Eleven curved blades of a blower wheel need a cover that keeps the air between them. The wheel is PP with 30% glass and turns at 1,600 rpm.

- Datum: the axis, and the blades' top corner at the rim.
- Blades: 2 mm thick on top. Their tips end at 157 mm radius; their top edges lie on a cone that rises inward at 17° to 127 mm radius, then curve up at 14 mm radius to 14 mm up at 120 mm radius, and run level from there to 117 mm.
- Inlet throat, fixed: 226 mm outside diameter at its end, which is 15 mm up; it flares above that. Little air may leak back past it, and it must never be touched.
- Housing roof: 18 mm up at the rim, higher further in.
- The cover must run true with the wheel and stay on for days of running in damp air.
- 20,000 a year.

The cover is moulded in the same glass-filled PP as the wheel, so that the two can be hot-plate welded along the blades' top edges. Spinning at 26.6 m/s, the ring itself sees only 1,130 x 26.6² = 0.8 MPa of hoop stress.

It is a cone at 17°, matching the blades, 3 mm thick along the axis and 2.9 mm square to its face. At the rim a lip 2 mm wide hangs 3 mm down outside the tips, with almost no play, and centres the ring for welding.

At the eye the cone bends through a 14 mm radius into an upright collar, 234 mm inside. The bend helps the air turn. The collar rises to 24 mm, so it overlaps the throat by 9 mm with 4 mm of radial gap at the throat's end. That long, narrow way back limits the leak.

The ring is a plain body of revolution. Three even gates at the eye fill it alike all round, which helps it stay round.

The part in CadQuery (millimetres):

```python
"""Wheel ring. z runs up the axis toward the inlet; the blades' top corner at the rim is at z = 19."""

from math import radians, tan
import cadquery as cq

WALL = 3
WHEEL_R = 159
RING_RIM, RING_SLOPE, RING_LIP, EYE_R, EYE_TOP, EYE_BEND = 19, 17, 2, 117, 43, 14


def rounded(*corners):
    """A face through corners (x, y, radius)."""
    points = [c[:2] for c in corners]
    face = cq.Sketch().polygon(points + points[:1])
    for x, y, radius in corners:
        if radius:
            face = (
                face.reset()
                .vertices(cq.selectors.NearestToPointSelector((x, y, 0)))
                .fillet(radius)
            )
    return face.reset()


def turned(*corners):
    """A body of revolution through corners (r, z, radius)."""
    return (
        cq.Workplane("XZ")
        .placeSketch(rounded(*corners))
        .revolve(360, (0, 0, 0), (0, 1, 0))
    )


def under_ring(r, t=0):
    """(r, z) on the cone where the blades end and the wheel ring lies, raised by t."""
    return r, RING_RIM + t + (WHEEL_R - RING_LIP - r) * tan(radians(RING_SLOPE))


rim, lean = WHEEL_R - RING_LIP, 0.1

result = turned(
    (rim, RING_RIM - WALL, 0),
    (WHEEL_R, RING_RIM - WALL, 0),
    (*under_ring(WHEEL_R - lean, WALL), 1.5),
    (*under_ring(EYE_R + WALL + lean, WALL), EYE_BEND - WALL),
    (EYE_R + WALL, EYE_TOP, 0),
    (EYE_R, EYE_TOP, 0),
    (*under_ring(EYE_R + lean), EYE_BEND),
    (rim, RING_RIM, 0),
)
```
